- Holds the battery of a small robot boat above its stern, in the open.
- Pack: 105 x 17 x 34 high, 120 g, with its leads at the top near one end. In mm.
- Base: the box is glued to the flat top of a foam block, 112 x 24.
- Two releasable ties, 3.6 wide, run under the drive pod that carries the block, up past the block and over the pack, 30 to either side of the middle. They must hold the pack down even if the boat rolls over.
- Students change the pack between runs, with wet hands and no tools once the ties are undone.
- Splashes get in from above and mustn't collect.
- Mass this high up costs stability.
- Nothing limits the height.
- One a year.

The pack weighs only 120 g, so the box can be thin. Sintered PA12 with 1.2 mm walls makes it in one piece without tooling, and it stands up to water.

Inside there is 0.5 mm of play all round the pack. Outside it measures 108.4 x 20.4 mm, or 22.2 mm across with the rings, and sits within the foam block's top. The walls are 43 mm high.

Each end has a slot 12 mm wide, from the floor to the rim. Water drains there.

Between whole walls, wet hands couldn't get a proper hold of the pack. The floor runs on under its ends, so no finger gets beneath them, and its top lies 7.8 mm below the rim with only 0.5 mm beside it. Students would pull on the leads. So both long walls have a gap 36 mm wide in the middle, from the rim down to 15 mm above the box's underside. Finger and thumb grip the pack's sides there over 20 mm of its height.

The ties have to press on the pack and not on the box's rim. Slots 4 mm wide, 30 mm to either side of the middle, run down to 33.2 mm above the underside, 2 mm below the pack's top. The ties lie in them and can't slide along. In slots that ended level with the pack's top, at 35.2 mm, they would bear on the walls and only touch the pack, so a pack that is slightly low would stay loose. With the 2 mm, the ties press on the pack, and hold pack and box down together.

One long side has three rows of raised rings: nine in the lowest, and six in each of the upper two, which the gap parts.

The model, in build123d:

```python
"""Battery box."""

from functools import cache
from build123d import *

CUT = Mode.SUBTRACT
TIE_W = 3.6
STRAP_X = 30
PACK_L, PACK_W, PACK_H, BOX_WALL, BOX_H, STUD_PITCH = 105, 17, 34, 1.2, 43, 12
BOX_L, BOX_W = PACK_L + 1 + 2 * BOX_WALL, PACK_W + 1 + 2 * BOX_WALL
GRIP_W, GRIP_Z, TIE_DIP = 36, 15, 2  # gap for finger and thumb; the tie slots end below the pack's top


def block(x, y, z, mode=Mode.ADD):
    """A block between two values along each axis."""
    with Locations((sum(x) / 2, sum(y) / 2, sum(z) / 2)):
        Box(*(abs(b - a) for a, b in (x, y, z)), mode=mode)


def about(size, middle=0):
    return middle - size / 2, middle + size / 2


@cache
def make_battery_box():
    with BuildPart() as box:
        with BuildSketch():
            RectangleRounded(BOX_L, BOX_W, 2)
        extrude(amount=BOX_H)
        block(about(BOX_L - 2 * BOX_WALL), about(BOX_W - 2 * BOX_WALL), (BOX_WALL, BOX_H), CUT)
        with BuildSketch(Plane.XZ.offset(BOX_W / 2)):
            with Locations((0, BOX_H / 2)):
                with GridLocations(STUD_PITCH, STUD_PITCH, 9, 3):
                    Circle(3.9)  # clear of the tie slots
                    Circle(2.5, mode=CUT)
        extrude(amount=1.8)
        block(about(BOX_L), about(12), (BOX_WALL, BOX_H), CUT)  # the ends drain
        for x in about(2 * STRAP_X):
            block(about(TIE_W + 0.4, x), about(BOX_W), (BOX_WALL + PACK_H - TIE_DIP, BOX_H), CUT)
        block(about(GRIP_W), about(BOX_W + 4), (GRIP_Z, BOX_H), CUT)  # through both long walls and the rings
    return box.part


result = make_battery_box()
```
